Please design the body of a solenoid valve that jets solder flux. The machine clamps the valve by this part, which also carries the coil's magnetic flux from an end washer to a bush, both of 430 steel: 1.35 T × 1.93 mm² = 2.6 µWb.

Heights run down from the part's upper end face:

- **Bush:** its 6.2 mm head sits on that face and its 5.57 mm spigot reaches 6.7 mm down. The joint must be closed all round.
- **Coil:** 5.5 mm across, from 6.7 to 21.1 mm, slid in from below.
- **Washer:** 5.5 mm across, from 21.1 to 22.3 mm. Potting must cover its lower face.
- **Live terminal:** crosses under the wall 24.65 mm down.
- **Clamp:** 6.2 mm bores at 6.35 mm pitch, each needing 20 mm of plain round body.

It works indoors at 10 to 60 °C, with splashes of isopropanol flux. We need 3,000 a year.

The clamp sets the outside at 6.2 mm and the coil needs just over 5.5 mm inside, so the wall must carry the flux in what remains. A 5.6 mm bore gives coil and washer 0.05 mm a side and leaves a 0.3 mm wall. Its section is π × 5.9 × 0.3 = 5.6 mm², so 2.6 µWb makes only 0.47 T.

430 stainless carries flux, tolerates the liquid and welds to the bush. The part is turned from drawn tube and honed to one plain bore. The bush slips in with 0.015 mm a side, because a press fit could yield so thin a wall. The upper end stays square for a laser seam all round.

At 22.7 mm long, the shell leaves 0.4 mm of potting over the washer and ends 1.95 mm short of the live terminal. 0.1 mm chamfers at the lower mouth lead the coil in and leave 22.6 mm of plain body.

The part in build123d (millimetres):

```python
"""Shell. The mouth at z = 0 leads the coil in; the top is square for its seam."""

from build123d import *

SHELL_D = 6.2
SHELL_L = 22.7
SHELL_EDGE = 0.1
SHELL_BORE = 5.6
UP = (Align.CENTER, Align.CENTER, Align.MIN)


def rims(part, d, *heights):
    """The round edges of diameter d at these heights."""
    return [edge for edge in part.edges().filter_by(GeomType.CIRCLE)
            if abs(edge.radius - d / 2) < 1e-4 and any(abs(edge.arc_center.Z - z) < 1e-4 for z in heights)]


with BuildPart() as shell:
    Cylinder(SHELL_D / 2, SHELL_L, align=UP)
    Hole(SHELL_BORE / 2)
    chamfer(rims(shell, SHELL_D, 0) + rims(shell, SHELL_BORE, 0), SHELL_EDGE)

result = shell.part
```
